- Closes the left side of a pallet truck's drive compartment and comes off for service.
- Datum: truck centre plane, nose line and floor. Positions are given as distance behind the nose, then height.
- Mounting faces stand 397 mm from centre, with M8 threads at (308, 186) and (308, 753).
- The chassis side plate begins 368 mm behind the nose; its outer face is 400 mm from centre.
- A guard plate's top lies at 120 mm; the body ends at 900 mm.
- The plastic front cover's side edge is 394 mm from centre up to 520 mm high, then leans in to 368 mm at 905 mm. The panel must follow it without a wide gap.
- Kicks and scrapes from hire customers.
- 200 a year.

Hire customers will kick it, so it is steel: 3 mm S235, which also brings its face flush with the chassis plate at 400 mm. It dents where a plastic panel would break, and can be repainted.

The lower part is flat. Above 520 mm the cover leans inward, and a flat panel would leave a gap growing to about 29 mm. One slanting crease, from 160 mm behind the nose at that height to 338 mm at the top, turns the front corner in by 16°. The flap widens from 14 to 90 mm, so its edge moves in about 25 mm at the top and follows the cover. A single press-brake bend does this, with no forming tool.

The edges stop 2 mm from the chassis plate and 1 mm above the guard, so paint doesn't rub. Two 9 mm holes take the M8 screws; with only two, the panel is off in a minute.

The model, in FreeCAD:

```python
"""Left panel. x = 0 is its mounting face, 397 left of the truck's centre plane, and its outside faces -x; y runs back from the nose line and z up from the floor."""

import FreeCAD as App
import Part
from FreeCAD import Vector

CLEARANCE = {3: 3.4, 4: 4.5, 5: 5.5, 6: 6.6, 8: 9, 10: 11, 12: 13.5, 16: 17.5}
BODY_TOP = 900
SILL = 120
FRAME_FRONT = 368
KNEE_Z = 520
PANEL_T, PANEL_FRONT, PANEL_FOLD, PANEL_FLAP = 3, 140, 16, (14, 90)
PANEL_CREASE = (160, 338)  # y of the fold at the knee and at the top
PANEL_SCREWS = [(308, 186), (308, 753)]
RIGHT = Vector(1, 0, 0)


def prism(corners):
    """A sheet with its inside face on these corners."""
    return Part.Face(Part.makePolygon([*corners, corners[0]])).extrude(RIGHT * -PANEL_T)


knee, top = Vector(0, PANEL_CREASE[0], KNEE_Z), Vector(0, PANEL_CREASE[1], BODY_TOP)
length = (top - knee).Length
along = (top - knee).normalize()
across = RIGHT.cross(along)  # from the crease towards the flap's free edge
fold = knee + RIGHT * PANEL_T  # the bend's axis runs through here, along the crease
setback = PANEL_FLAP[1] * (PANEL_CREASE[1] - PANEL_CREASE[0]) / (BODY_TOP - KNEE_Z)

panel = prism([
    Vector(0, PANEL_FRONT, SILL + 1),
    Vector(0, FRAME_FRONT - 2, SILL + 1),
    Vector(0, FRAME_FRONT - 2, BODY_TOP),
    top,
    knee,
    Vector(0, PANEL_FRONT + 8, KNEE_Z),
])

thickness = RIGHT * PANEL_T
section = Part.Face(Part.makePolygon([knee, top, top - thickness, knee - thickness, knee]))
bend = section.revolve(fold, along, PANEL_FOLD)

# The flap is drawn flat, then turned about the bend's axis
corner = knee + along * (length - setback) + across * PANEL_FLAP[1]
flap = prism([knee, top, corner, knee + across * PANEL_FLAP[0]])
corner_edges = [e for e in flap.Edges if (e.CenterOfMass - (corner - thickness * 0.5)).Length < 0.01]
flap = flap.makeFillet(10, corner_edges)
flap = flap.rotated(fold, along, PANEL_FOLD)

panel = panel.multiFuse([bend, flap]).removeSplitter()
for y, z in PANEL_SCREWS:
    panel = panel.cut(Part.makeCylinder(CLEARANCE[8] / 2, PANEL_T, Vector(-PANEL_T, y, z), RIGHT))

result = panel
Part.show(result)
```
